Four of these hinge a drone's arms to its body. Datum: where the arm's axis meets the upright face that the arm closes on; x outward, z up.

- Body plates lie on z −23 and z 19, end at x −12 below and −16.5 above, and have M4 screws at x −59 and −25, y ±17.
- The arm swings down 85° on a 6 mm pin at x 7, z −16.5. Its head is 29.92 mm wide, plus a 1 mm friction washer each side. The pin's nut must press these with 2 kN. Folded, the arm's heel lands on the same face, from z −19.5 down to −26.
- A latch lever, 18 mm wide with a 13 mm channel and eyes of 4 mm radius, turns on a 4 mm pin at x −5, z 21. It pulls outward with up to 555 N.
- Cables pass along x through a 24 mm seal, whose groove is 26 x 3 mm, 11.5 mm in.

Thrust gives 60 N m about the pin and presses the arm on the face up to z 16.5. Wet, outdoors; 1,200 a year.

Thrust closes this joint, so the face and the pin share the load. With pressure rising evenly over the 33 mm above the pin, each takes 60 / 0.022 = 2.7 kN. The latch's 555 N, 37.5 mm above the pin, adds 555 x 37.5 / 22 = 950 N to the face and 950 − 555 = 395 N to the pin. Two 5 mm ears bear the pin's 3.1 kN at 3,100 / (2 x 5 x 6) = 52 MPa, with 6.5 mm of metal round the pin.

I mill it from 6061-T6 and anodise it. The cheeks stand 32 mm apart, so the nut has 0.08 mm to close. A slit 1 mm wide and 10 mm deep beside each cheek lengthens its free part from 7 to 17 mm. That makes it about 14 times softer, and most of the nut's pull reaches the washers.

Behind a 16 mm front wall the block is hollow for the cables. Its 8 mm side walls hold the M4 threads, 11 mm deep, and have 25 x 30 mm windows. The lever turns on a 12.4 mm lug. Its eyes hang 2 mm below the top face, so two reliefs 2.5 mm deep make room.

The part in FreeCAD (millimetres):

```python
"""Hinge root."""

import math
import FreeCAD as App
import Part
from FreeCAD import Vector

SIDES = (-1, 1)
LEAD_IN = 0.5


def sin(degrees):
    return math.sin(math.radians(degrees))


def cos(degrees):
    return math.cos(math.radians(degrees))


ARM_Z = 573
DECK_Z = 550  # top of the lower plate; this and ARM_Z, the arm's axis, are heights above the ground
DECK_GAP = 42
ROOT_L = 66
ROOT_W = 42
ROOT_LOW = DECK_Z - ARM_Z
ROOT_HIGH = ROOT_LOW + DECK_GAP
ROOT_WALL, ROOT_FRONT, ROOT_BORE, ROOT_CORNER = 8, 16, 24, 6.5
ROOT_SCREWS = [(x, s * 17) for x in (-59, -25) for s in SIDES]
ROOT_TAP = 11
ROOT_WINDOW, ROOT_WINDOW_X = (25, 30), -42
CHEEK_L, CHEEK_GAP, EAR_R = 11, 32, 9.5
PIVOT, PIVOT_D = (7, -16.5), 6
CHIN_Z, CHIN_L = PIVOT[1] - EAR_R, 10  # the folded arm's heel lands on it
CHEEK_SLIT_W = 1
CHEEK_SLIT_L = 10
SEAL_GROOVE_D, SEAL_GROOVE_W, SEAL_GROOVE_X = 26, 3, 11.5  # for the seal's bead, from the stop face
LEVER_PIN = (-5, 21)
LEVER_PIN_D = 4
LEVER_PIN_SEAT = LEVER_PIN_D - 0.03
LEVER_RELIEF = (-13, 3.6, 2.5)  # in the root's top, for the lever's eyes: from x, width, depth
LUG_R = 4.5
LUG_W = 12.4


def drill(at, along, d, depth):
    """A hole from a point, as a solid to cut away."""
    return Part.makeCylinder(d / 2, depth, Vector(*at), Vector(*along))


def countersink(at, along, d):
    """The lead-in of a bore."""
    return Part.makeCone(d / 2 + LEAD_IN, d / 2 - LEAD_IN, 2 * LEAD_IN, Vector(*at), Vector(*along))


def brick(xs, ys, zs):
    spans = xs, ys, zs
    return Part.makeBox(*(b - a for a, b in spans), Vector(*(a for a, b in spans)))


def rounded(box, along, r):
    """A box with its edges along one direction rounded."""
    return box.makeFillet(r, [e for e in box.Edges if e.Curve.Direction.cross(along).Length < 1e-6])


def both(width):
    return -width / 2, width / 2


def tangent(r, point, way):
    """Where a line from the point touches a circle about the origin."""
    angle = math.degrees(math.atan2(point[1], point[0]) + way * math.acos(r / math.hypot(*point)))
    return r * cos(angle), r * sin(angle)


def profile(points, arc, width):
    """A solid across the arm, from its side's corners and a point on the arc that closes them."""
    corners = [Vector(x, -width / 2, z) for x, z in points]
    top = Part.Arc(corners[-1], Vector(arc[0], -width / 2, arc[1]), corners[0]).toShape()
    wire = Part.Wire(Part.makePolygon(corners).Edges + [top])
    return Part.Face(wire).extrude(Vector(0, width, 0))


def lug(x, z, foot, width):
    """A round-topped lug about (x, z), seen across the arm."""
    points = [(x + LUG_R, z), (x + LUG_R, foot), (x - LUG_R, foot), (x - LUG_R, z)]
    return profile(points, (x, z + LUG_R), width)


touch = tangent(EAR_R, (CHEEK_L - PIVOT[0], ROOT_HIGH - 6 - PIVOT[1]), -1)
ear = PIVOT[0] + touch[0], PIVOT[1] + touch[1]
chin = (-CHIN_L, ROOT_LOW), (-CHIN_L / 3, CHIN_Z), (PIVOT[0], CHIN_Z)
side = [ear, (CHEEK_L, ROOT_HIGH - 6), (CHEEK_L - 6, ROOT_HIGH), (-ROOT_L, ROOT_HIGH), (-ROOT_L, ROOT_LOW), *chin]
root = profile(side, (PIVOT[0] + EAR_R, PIVOT[1]), ROOT_W)
corner = Vector(chin[0][0], 0, chin[0][1])
root = root.makeFillet(ROOT_CORNER, [e for e in root.Edges if (e.CenterOfMass - corner).Length < 1e-3])

window_x = [ROOT_WINDOW_X + x for x in both(ROOT_WINDOW[0])]
window_z = [(ROOT_LOW + ROOT_HIGH) / 2 + z for z in both(ROOT_WINDOW[1])]
root = root.cut(rounded(brick(window_x, both(ROOT_W), window_z), Vector(0, 1, 0), ROOT_CORNER))

root = root.cut(brick((0, 2 * CHEEK_L), both(CHEEK_GAP), (CHIN_Z, ROOT_HIGH)))
for y in both(CHEEK_GAP - CHEEK_SLIT_W):
    root = root.cut(brick((-CHEEK_SLIT_L, 0), (y - CHEEK_SLIT_W / 2, y + CHEEK_SLIT_W / 2), (CHIN_Z, ROOT_HIGH)))

# the cables' way, open to the body
way = brick((-ROOT_FRONT - ROOT_L, -ROOT_FRONT), both(ROOT_W - 2 * ROOT_WALL), (ROOT_LOW, ROOT_HIGH))
root = root.cut(rounded(way, Vector(0, 0, 1), ROOT_CORNER))

root = root.fuse(lug(*LEVER_PIN, ROOT_HIGH, LUG_W)).removeSplitter()
start, wide, deep = LEVER_RELIEF
for s in SIDES:
    y = s * (LUG_W + wide) / 2
    end = start + wide / 2
    slot = brick((end, -end), (y - wide / 2, y + wide / 2), (ROOT_HIGH - deep, ROOT_HIGH))
    slot = slot.fuse(drill((end, y, ROOT_HIGH), (0, 0, -1), wide, deep)).removeSplitter()
    root = root.cut(slot)

holes = [
    drill((0, 0, 0), (-1, 0, 0), ROOT_BORE, ROOT_L),
    countersink((0, 0, 0), (-1, 0, 0), ROOT_BORE),
    drill((-SEAL_GROOVE_X, 0, 0), (-1, 0, 0), SEAL_GROOVE_D, SEAL_GROOVE_W),
]
for (x, z), d in ((PIVOT, PIVOT_D), (LEVER_PIN, LEVER_PIN_SEAT)):
    holes.append(drill((x, -ROOT_W, z), (0, 1, 0), d, 2 * ROOT_W))
for x, y in ROOT_SCREWS:
    holes.append(drill((x, y, ROOT_LOW), (0, 0, 1), 4, ROOT_TAP))
    holes.append(drill((x, y, ROOT_HIGH), (0, 0, -1), 4, ROOT_TAP))
for hole in holes:
    root = root.cut(hole)

result = root.removeSplitter()
Part.show(result)
```
